- Hollow shaft of a robot joint: joins motor, brake and encoder to a strain-wave reducer. An 18 mm wire tube, which turns slowly with the joint's output, passes through it.
- Positions in mm from its reducer end:
  - lip seal, 22 mm bore: to 3.5
  - circlip DIN 471, 24 × 1.2, just below 10.5
  - wave generator, 24 mm bore with a flat: 10.5 to 19.5, with thrust both ways
  - lip seal, 25 mm bore: 21 to 25
  - bearings 25 × 37 × 7: 25.5 to 32.5 and 63 to 70; inner rings 28.8 mm across at the shoulder
  - rotor, 30 mm bore, bonded: 36 to 59, slid on from the reducer end
  - brake disc and encoder hub, 24 mm bores with a flat: 72 to 82; the hub stops on the shaft's end
- All flats lie 0.4 mm inside the 24 mm circle, on one side.
- 3000 rpm, 2.1 N·m at most.
- 900 a year.

Everything slides on from one end or the other, so the diameters step up toward the middle: 22, 24, 25 and 30 mm, then a 33 mm collar that stops the rotor. From the far end they rise through 24 and 25 mm to the same collar.

The bore is 19 mm, which leaves 0.5 mm round the wire tube. The wall is thinnest at the nose, at 1.5 mm. Torque hardly matters: 2.1 N·m gives about 1.6 MPa at the wave generator's flat. Seal tracks and bearing seats ask for more: at 3000 rpm the 25 mm track runs at 3.9 m/s under its lip, which calls for at least 45 HRC. So I use 42CrMo4, turned in a collet, then hardened and tempered to 45 to 50 HRC, with the journals and tracks ground last. The journals are 0.008 mm over 25 for a light press.

The bearing shoulders are 28.2 mm across, just under the inner rings' 28.8, so they don't touch the seals. A step at 19.5 mm and the circlip hold the wave generator both ways. Flats 0.4 mm deep drive the hubs and cost little wall.

The part in FreeCAD (millimetres):

```python
"""Large motor shaft, along z. Its reducer end, from which the brief measures, is at z = -50.5; the encoder end is up."""

import FreeCAD as App
import Part
from FreeCAD import Vector

PLAY = 0.04  # comes off the shaft of a pilot or a bonded seat
LEAD = 0.5  # lead-in chamfer
SPIGOT_GAP = 0.5
SHAFT_FLAT = 0.4
WAVE_GAP = 0.7

# The joint's sizes
coupling_length = 10.5
out = 76
flange_thick = 5
hub_length = 13
gear_length = 34
wave_length = 12
stator_length = 27
rotor_bore = 30
bearing_bore, bearing_width, bearing_inner = 25, 7, 28.8
shaft_end = 24
shaft_bore = 19
stub = 10
seal_bore, seal_width = 22, 4
gear_seal_width = 4
clip_groove, clip_thick, clip_collar = 22.9, 1.2, 1.7

# The levels along its axis: the branch is at z = 0, the output below and the cap above.
floor = -out + coupling_length + SPIGOT_GAP
gear_face = floor + flange_thick
gear_top = gear_face + gear_length
front_bearing = gear_top + 1
plate_top = front_bearing + bearing_width
stator_foot = plate_top + 1.5
stator_top = stator_foot + stator_length
rear_bearing = stator_top + 2
can_top = rear_bearing + bearing_width + 2
wave_foot = gear_top - 2 - wave_length
gear_seal_top = front_bearing - 0.5
boss_foot = gear_seal_top - gear_seal_width - 0.8
wave_shoulder = boss_foot - WAVE_GAP
groove_foot = wave_foot - clip_thick - 0.1
nose_top = groove_foot - clip_collar - 1
hub_top = gear_face + hub_length
seal_foot = hub_top - seal_width
shaft_foot = seal_foot + 0.5
shaft_top = can_top + stub


def turned(points):
    """Revolves (radius, z) corners about the z axis."""
    corners = [Vector(r, 0, z) for r, z in points]
    profile = Part.Face(Part.makePolygon(corners + corners[:1]))
    return profile.revolve(Vector(0, 0, 0), Vector(0, 0, 1), 360)


def ring(d, bore, z0, z1):
    return turned([(bore / 2, z0), (d / 2, z0), (d / 2, z1), (bore / 2, z1)])


# The stretches of the motor shaft with a flat: for the wave generator, and for the brake disc and encoder ring.
shaft_flats = [(nose_top, wave_shoulder), (can_top, shaft_top)]

nose = seal_bore / 2
end = (shaft_end - PLAY) / 2
journal = bearing_bore / 2 + 0.004  # journals k5
shoulder = bearing_inner / 2 - 0.3
seat = (rotor_bore - PLAY) / 2

shaft = turned([
    (shaft_bore / 2, shaft_foot),
    (nose - LEAD, shaft_foot),
    (nose, shaft_foot + LEAD),
    (nose, nose_top),
    (end, nose_top + 1),
    (end, wave_shoulder),
    (bearing_bore / 2 - 0.1, wave_shoulder),
    (journal, wave_shoulder + 0.8),
    (journal, plate_top),
    (shoulder, plate_top),
    (shoulder, stator_foot),
    (seat, stator_foot + 1),
    (seat, stator_top - 2),
    (seat + 1.5, stator_top - 2),
    (seat + 1.5, stator_top),
    (shoulder, stator_top),
    (shoulder, rear_bearing),
    (journal, rear_bearing),
    (journal, can_top - 1.5),
    (end, can_top - 0.5),
    (end, shaft_top - 0.3),
    (end - 0.3, shaft_top),
    (shaft_bore / 2, shaft_top),
])

for z0, z1 in shaft_flats:
    x0 = shaft_end / 2 - SHAFT_FLAT
    shaft = shaft.cut(Part.makeBox(shaft_end - x0, 2 * end, z1 - z0, Vector(x0, -end, z0)))

shaft = shaft.cut(ring(shaft_end + 1, clip_groove - PLAY, groove_foot, wave_foot))

result = shaft.removeSplitter()
Part.show(result)
```
